Cold from a centrifuge chamber at 4 °C must not reach the steel plate of its lid, or moisture from a 25 °C room will condense on the steel. The room for insulation is a 6 mm gap between the plate and a plastic ceiling disc, flat out to 177 mm from the disc's centre; beyond that the disc drops into a channel, and it meets the plate at 219 mm. Through the gap pass a 38 mm collar at the centre and four 9 mm screw bosses at 165 mm radius, 90° apart, which carry the clamping force, and 3,000 pieces are needed a year.

Nothing presses on this piece, so it only has to fill the gap with still air. Closed-cell foam does that, and does not soak up moisture that creeps in round the screws. It is 6 mm thick, the full gap, which leaves no layer of moving air against the steel.

A flat pad with round holes is a job for a steel-rule die, which cuts outline and holes from sheet in one stroke.

The pad is 380 mm across. Its edge reaches 13 mm past the disc's flat, so the whole flat is covered even if the pad sits off centre. It also ends 29 mm short of where disc and plate meet, so it cannot be pinched there and hold the disc off the plate.

The holes are 39 and 10 mm, 0.5 mm clear all round, so the pad drops over collar and bosses without being stretched.

CAD program (FreeCAD, mm):

```python
"""Lid foam."""

import FreeCAD as App
import Part
from FreeCAD import Vector

DISC_SCREW_R = 165
LID_FOAM_R, LID_FOAM_T, DISC_BOSS_D, PORT_COLLAR_D = 190, 6, 9, 38
DISC_HOLES = [
    Vector(DISC_SCREW_R, 0, 0),
    Vector(0, DISC_SCREW_R, 0),
    Vector(-DISC_SCREW_R, 0, 0),
    Vector(0, -DISC_SCREW_R, 0),
]

pad = Part.makeCylinder(LID_FOAM_R, LID_FOAM_T)
pad = pad.cut(Part.makeCylinder((PORT_COLLAR_D + 1) / 2, LID_FOAM_T))
for at in DISC_HOLES:
    pad = pad.cut(Part.makeCylinder((DISC_BOSS_D + 1) / 2, LID_FOAM_T, at))

result = pad
Part.show(result)
```
